Outer lid of the gear case in a robot's right swinging wheel arm. Datum: pivot axis; x forward, y up, z outward from the case floor (mm).

- Case rim at z 12.1: a taut line round circles of radius 10.1 at (0, 0), 17 at (-49, 1), 15.9 at (-31.1, 5.7) and 15.1 at (-14.3, 6.1).
- Wheel axle at (-49, 1), in a flanged bush 4 x 8 x 3, flange 10 x 0.7.
- 2 mm gear pins at the last two centres, ending at z 16.6. Gears there reach z 14.1 and 8.6.
- Case screws, 2.2 mm: (-46.6, -18.4), (-63.9, 13.5), (-20.5, -10.3).
- Pivot bearing: a 7.5 mm saddle in a wall starting at z 18.1.
- A spring pulls rearward with 8 N at (6, 32), z 14.1. A 5.2 mm wide slot at y 23.5 to 26 ends at x 8.9 and stops the arm.
- Wheel load 15.5 N; greased gears.
- 200,000 a year.

One moulding can close the gears, carry the pivot and take the spring. PC-ABS is tough and stands the right gear grease.

The lid is a 4 mm deep tray with 1.8 mm walls. A 7 mm stub turns in the saddle, and a shoulder round it leaves 0.7 mm to the wall. The bush is pressed into a 7.94 mm bore, with a recess for its flange. Both pin holes are closed outside, so pins and grease stay in. The front pin's boss reaches down to z 8.8, close to its gear.

A 4 mm thick horn rises through the slot to the spring and also stops the arm. The stop takes (15.5 × 49 - 8 × 32) / 25 = 20 N. With the spring's pull, the horn's root sees 20 × 15 + 8 × 22 = 476 N mm. Over a section 10.4 mm wide that is about 7 MPa.

Screw heads sink 1.9 mm into their bosses.

CAD program (FreeCAD, mm):

```python
"""Right arm lid."""

import FreeCAD as App
import Part
from FreeCAD import Vector
from math import acos, atan2, cos, degrees, dist, radians, sin, tan


def polar(r, angle, centre=(0, 0)):
    return centre[0] + r * cos(radians(angle)), centre[1] + r * sin(radians(angle))


def bearing_to(a, b):
    return degrees(atan2(b[1] - a[1], b[0] - a[0]))


def meeting(a, ra, b, rb):
    """The point at ra from a and rb from b, left of the line from a to b."""
    d = dist(a, b)
    return polar(ra, bearing_to(a, b) + degrees(acos((ra * ra + d * d - rb * rb) / (2 * ra * d))), a)


DRAFT = 0.7
SMALL_CLEAR = 2.5
SMALL_HEAD = 4.8
PRESS = 0.06  # the bronze bush in its moulded hole
PIN_HOLE = 2.04  # for 2 mm pins, which are shut in at both ends or bonded
AXLE = (-3, 33)
PIVOT = (46, 32)
ARM_Y = 112.2
WELL_Y = (92.7, 130.3)
ARM_SPLIT, ARM_W, FLOOR, PIN_FLOOR = 12.1, 16.1, 1.8, 0.6
STUB_R = 3.5
PINION, STAGES = 12, ((0.5, 50), (0.6, 44), (0.7, 41))  # module and teeth of each wheel
LEVELS = ((2.1, 4.6), (4.9, 8.4), (8.9, 13.9))
SPANS = [m * (PINION + z) / 2 for m, z in STAGES]
ARM_OUT = (PIVOT[0] - AXLE[0], AXLE[1] - PIVOT[1])
ARM_FIRST = polar(SPANS[0], 23)
ARM_SECOND = meeting(ARM_FIRST, SPANS[1], ARM_OUT, SPANS[2])
ARM_SCREWS = [polar(19.5, -97, ARM_OUT), polar(19.5, 40, ARM_OUT), (20.5, -10.3)]
HORN = (-6, 32)
HORN_R = 3.8


def hull(circles, z, grow=0):
    """A taut line round circles (centre, radius), given anticlockwise."""
    circles = [(c, r + grow) for c, r in circles]
    ahead = circles[1:] + circles[:1]
    normals = [bearing_to(a, b) - degrees(acos((ra - rb) / dist(a, b))) for (a, ra), (b, rb) in zip(circles, ahead)]
    edges = []
    for k, ((a, ra), (b, rb)) in enumerate(zip(circles, ahead)):
        start, sweep = normals[k - 1], (normals[k] - normals[k - 1]) % 360
        edges.append(Part.makeCircle(ra, Vector(*a, z), Vector(0, 0, 1), start, start + sweep))
        edges.append(Part.makeLine(Vector(*polar(ra, normals[k], a), z), Vector(*polar(rb, normals[k], b), z)))
    return Part.Wire(edges)


def prism(circles, z0, z1, draft=DRAFT):
    """The hull of the circles at z0, drawn in by the draft on its way to z1."""
    inset = abs(z1 - z0) * tan(radians(draft))
    return Part.makeLoft([hull(circles, z0), hull(circles, z1, -inset)], True, True)


def post(r, z0, z1, at=(0, 0), draft=DRAFT):
    base, way = Vector(*at, z0), Vector(0, 0, 1 if z1 > z0 else -1)
    height = abs(z1 - z0)
    if draft:
        return Part.makeCone(r, r - height * tan(radians(draft)), height, base, way)
    return Part.makeCylinder(r, height, base, way)


def turned(corners, at=(0, 0)):
    """A profile in r and z, revolved about the upright through at."""
    points = [Vector(at[0] + r, at[1], z) for r, z in corners]
    face = Part.Face(Part.makePolygon(points + points[:1]))
    return face.revolve(Vector(*at, 0), Vector(0, 0, 1), 360)


def posts(places, d, z0, z1, draft=DRAFT):
    return [post(d / 2, z0, z1, at, draft) for at in places]


def holes(places, d, z0, z1, draft=0):
    return posts(places, d, z0, z1, draft)


def bores(places, d, z0, z1):
    """Holes with a lead-in at z0."""
    way = 1 if z1 > z0 else -1
    return [turned([(0, z0), (d / 2 + 0.3, z0), (d / 2, z0 + way * 0.4), (d / 2, z1), (0, z1)], at) for at in places]


def arm_outline(g=0):
    return [((0, 0), 10.1 + g), (ARM_OUT, 17 + g), (ARM_SECOND, 15.9 + g), (ARM_FIRST, 15.1 + g)]


def make_left_lid():
    inside, shoulder = ARM_W - FLOOR, WELL_Y[1] - 0.7 - ARM_Y
    lid = prism(arm_outline(), ARM_SPLIT, ARM_W)
    lid = lid.fuse(prism([((0, 4), 5.6), (HORN, HORN_R)], ARM_SPLIT, ARM_W)).removeSplitter()  # the spring's horn
    lid = lid.cut(prism(arm_outline(-FLOOR), ARM_SPLIT, inside))
    for bosses in (
        posts(ARM_SCREWS, 6.8, ARM_SPLIT, ARM_W),
        posts([ARM_FIRST], 5, inside, LEVELS[1][1] + 0.4),
        posts([ARM_OUT], 11.4, ARM_W - 0.1, shoulder),
        posts([(0, 0)], 10, ARM_W - 0.1, shoulder),
        posts([ARM_FIRST, ARM_SECOND], 4.4, ARM_W - 0.1, shoulder),  # close the seats of the gear pins
        posts([(0, 0)], 2 * STUB_R, shoulder, shoulder + 3),
    ):
        lid = lid.fuse(bosses).removeSplitter()
    for tools in (
        holes([(0, 0)], 3.6, inside, shoulder + 1.2, DRAFT),
        holes([ARM_OUT], 8 - PRESS, inside - 1, shoulder + 1),  # seat of the bush and its flange
        holes([ARM_OUT], 10.3, inside - 1, inside + 0.8),
        bores([ARM_FIRST], PIN_HOLE, LEVELS[1][1] + 0.4, PIN_FLOOR + 16.1),
        bores([ARM_SECOND], PIN_HOLE, inside, PIN_FLOOR + 16.1),
        holes([HORN], 2.4, ARM_W, ARM_SPLIT, DRAFT),
        holes(ARM_SCREWS, SMALL_HEAD - 0.3, ARM_W, ARM_W - 1.9, DRAFT),
        holes(ARM_SCREWS, SMALL_CLEAR, ARM_W, ARM_SPLIT, DRAFT),
    ):
        lid = lid.cut(tools)
    return lid.removeSplitter()


part = make_left_lid()

result = part.mirror(Vector(0, 0, 0), Vector(1, 0, 0))
Part.show(result)
```
